- Job: backs a quill housing on a grinder tailstock and carries the lever that draws the quill back.
- Datum: foot of the front face, mid-length.
- Front: the housing, 125 mm long and 60 mm high, is pulled on over a 0.76 mm shim by two M12 screws at ±43.5 mm, height 15.5 mm. A 16 mm dowel between them locates it.
- Foot: two M10 screws from below at ±22 mm, 13 mm back; two 8 mm dowels at ±30 mm, 27 mm back, standing up 12 mm.
- Lever: 18 mm wide, 15 mm thick, passes front to back at height 44.5 mm. It swings 14° one way and 7.4° the other on a vertical 12 mm pin, 32 mm long with an M6 pulling thread, 20 mm back. Pin load 215 N. Oiled felts, 6 mm thick, are glued in on both sides of the lever to keep dust out.
- A thrust pad with an 8 mm shank faces the rear, 34.5 mm left and 43 mm back, at the lever's height. It takes 180 N.
- 150 a year, in abrasive dust.

The upright must be stiff and have room for a swinging lever, so I cast it in grey iron as a 30 mm wall with two ribs behind, 43 mm deep in all. The parting is at the front face. Draft is 1° outside and 2° between the ribs. Four sides are milled.

The ribs stand behind the M12 threads, which are 26 mm deep, so their core holes end in solid iron. The 48 mm recess between the ribs leaves about 9 mm beside the lever at its widest swing.

The lever passes a window of 42 × 15.2 mm, which leaves 0.2 mm over its thickness. The pin's hole comes down from the top and ends on a floor at 32.5 mm. It holds the pin above and below the window.

The 16 mm dowel sits in a blind hole with an 8 mm drift hole behind it, so it can be knocked out. The foot dowels are a slip fit here, so the upright lifts off.

The model, in build123d:

```python
"""Upright.

Origin on the quill's axis, level with the housing's left end; y to the rear, z up.
The brief's datum lies at x 62.5, y 29.26, z -40.
"""

from build123d import *

PITCH = {4: 0.7, 5: 0.8, 6: 1, 8: 1.25, 10: 1.5, 12: 1.75}
CORE = {4: 3.3, 5: 4.2, 6: 5, 8: 6.8, 10: 8.5, 12: 10.2}
DRAFT, RIB_DRAFT, CAST_STOCK = 1, 2, 3
HOUSING_L = 125
HOUSING_W = 50
HOUSING_H = 60
AXIS_Y, TOP = 21.5, 20
REAR = HOUSING_W - AXIS_Y
BOTTOM = TOP - HOUSING_H
MIDDLE = HOUSING_L / 2
BOLT_XS = (MIDDLE - 43.5, MIDDLE + 43.5)
BOLT_Z = -24.5
DOWEL_D, DOWEL_L = 16, 70  # ISO 2338 m6
KNOCK_OUT = 8
SHIM_T = 0.76
UPRIGHT_L, UPRIGHT_WALL, UPRIGHT_W, UPRIGHT_R = 118, 30, 43, 9
RECESS_W, RECESS_R = 48, 3
UPRIGHT_Y = REAR + SHIM_T
RIB_Y = UPRIGHT_Y + UPRIGHT_W
BOLT_TAP = (12, 26)
DOWEL_SEAT = (DOWEL_D, DOWEL_L - HOUSING_W - SHIM_T)  # H7, with a floor
BUTTON_X = 28
BUTTON_SEAT = (8, 9)
WINDOW_L, WINDOW_PLAY = 42, 0.2
FOOT_SCREWS = [(MIDDLE + s * 22, UPRIGHT_Y + 13) for s in (-1, 1)]
FOOT_PINS = [(MIDDLE + s * 30, UPRIGHT_Y + 27) for s in (-1, 1)]
FOOT_TAP = (10, 19)
FOOT_PIN = (8, 14)
FOOT_PIN_EYE = (FOOT_PIN[0] + 0.02, FOOT_PIN[1])  # a slip fit in the upright; H7 in the base
PIVOT_D = 12
PIVOT_Y = UPRIGHT_Y + 20
ROCKER_T = 15
NOSE_T = 6
PIVOT_L = 32
PIVOT_SEAT = (PIVOT_D, PIVOT_L + 0.5)
ROCKER_Z = (ROCKER_T - NOSE_T) / 2
Y = Vector(0, 1, 0)
Z = Vector(0, 0, 1)
DOWN = (Align.CENTER, Align.CENTER, Align.MAX)


def holes(places, face, *steps):
    """Stepped holes, each step (diameter, depth), into the face that looks along `face`."""
    with Locations(*[Plane(place, z_dir=face) for place in places]):
        for d, depth in steps:
            Cylinder(d / 2, depth, align=DOWN, mode=Mode.SUBTRACT)


def tapped(size, depth):
    """The steps of a blind thread: the core hole runs on for two pitches."""
    return (size, depth), (CORE[size], depth + 2 * PITCH[size])


def span(u0, v0, u1, v1, mode=Mode.ADD):
    """A rectangle from corner to corner."""
    with Locations(((u0 + u1) / 2, (v0 + v1) / 2)):
        Rectangle(abs(u1 - u0), abs(v1 - v0), mode=mode)


def upright_plan():
    """The wall and its two ribs as cast, with stock in front and on the ribs."""
    y0, y1, floor = UPRIGHT_Y - CAST_STOCK, RIB_Y + CAST_STOCK, UPRIGHT_Y + UPRIGHT_WALL
    with BuildSketch() as plan:
        with Locations((MIDDLE, (y0 + y1) / 2)):
            Trapezoid(UPRIGHT_L, y1 - y0, 90 - DRAFT)
        with Locations((MIDDLE, (floor + y1) / 2)):
            Trapezoid(RECESS_W, y1 - floor, 90 - RIB_DRAFT, rotation=180, mode=Mode.SUBTRACT)
        fillet(plan.vertices().group_by(Axis.Y)[1], RECESS_R)
        fillet(plan.vertices().group_by(Axis.Y)[-1], UPRIGHT_R)
    return plan.sketch


with BuildPart() as upright:
    with BuildSketch(Plane.XY.offset(BOTTOM)):
        add(upright_plan())
        span(0, UPRIGHT_Y, HOUSING_L, RIB_Y, Mode.INTERSECT)
    extrude(amount=HOUSING_H)
    with BuildSketch(Plane.XZ), Locations((MIDDLE, ROCKER_Z)):
        SlotOverall(WINDOW_L, ROCKER_T + WINDOW_PLAY)
    extrude(amount=-RIB_Y, mode=Mode.SUBTRACT)
    holes([(x, UPRIGHT_Y, BOLT_Z) for x in BOLT_XS], -Y, *tapped(*BOLT_TAP))
    holes([(MIDDLE, UPRIGHT_Y, BOLT_Z)], -Y, DOWEL_SEAT, (KNOCK_OUT, UPRIGHT_W))
    holes([(MIDDLE, PIVOT_Y, TOP)], Z, PIVOT_SEAT)
    holes([(BUTTON_X, RIB_Y, ROCKER_Z)], Y, BUTTON_SEAT)
    holes([(*at, BOTTOM) for at in FOOT_SCREWS], -Z, *tapped(*FOOT_TAP))
    holes([(*at, BOTTOM) for at in FOOT_PINS], -Z, FOOT_PIN_EYE)

result = upright.part
```
